Two openings lead through the back of the incubator's chamber: one for a CO2 sensor that is put in from behind, one spare that is plugged from inside. Both use this part, so we need 3,000 a year.

Distances run backward from the outer face of the chamber's rear wall, which is 1 mm stainless sheet with a 45.2 mm hole.

- At 38 mm: the air jacket's sheet, with a 54 mm hole.
- From 38.5 to 68.5 mm: insulation, with a 51 mm hole.
- At 77.5 mm: a steel bulkhead, closed behind the spare port.

The sensor is screwed to the bulkhead and may sit 1 mm off your axis there. Its body is 41.4 mm thick. A 3 mm O-ring in a 37.2 mm groove seals it, 4 mm behind the wall.

Chamber air is saturated at 37 °C and must not leak into the jacket. In the 180 °C cycle the wall moves back by 1.4 mm, while the bulkhead stays put.

The joint to the chamber has to stay tight through wet months and hot nights, so the port is 304 like the wall, and welded in. I turn it from tube, because a solid bar would lose 70 % of its section to the bore.

A 45 mm spigot enters the wall's hole, and the 50 mm body behind it forms a shoulder that sets the depth. The spigot stands 2 mm into the chamber.

Only the first 14 mm are bored to 42 mm. There the O-ring has (42 − 37.2) / 2 = 2.4 mm of room and is squeezed by 20 %. It sits 7 mm from the end, so it stays on this seat when the chamber moves. A 5 mm taper then opens the bore to 45 mm: it leads the ring in, and gives a leaning sensor 1.8 mm a side. At 42 mm all along, 0.3 mm would be left and the sensor would jam.

The port ends 2.5 mm before the bulkhead. Hot, 1.4 mm of travel and 0.2 mm of its own growth leave 0.9 mm.

CAD program (CadQuery, mm):

```python
"""Large port. z runs backward from the spigot's end in the chamber; the wall's outer face, the brief's datum, is at z = 3."""

import cadquery as cq

LARGE_D = 50
LARGE_SPIGOT = 45
LARGE_BORE = 42
LARGE_L = 78
SPIGOT_L = 3
SEAT_L, LEAD_IN, LARGE_RELIEF = 14, 5, 45  # the sensor's O-ring has a short seat, behind which the sensor may lean

result = (
    cq.Workplane("XZ")
    .polyline(
        [
            (LARGE_BORE / 2, 0),
            (LARGE_SPIGOT / 2, 0),
            (LARGE_SPIGOT / 2, SPIGOT_L),
            (LARGE_D / 2, SPIGOT_L),
            (LARGE_D / 2, LARGE_L),
            (LARGE_RELIEF / 2, LARGE_L),
            (LARGE_RELIEF / 2, SEAT_L + LEAD_IN),
            (LARGE_BORE / 2, SEAT_L),
        ]
    )
    .close()
    .revolve(360, (0, 0, 0), (0, 1, 0))
)
```
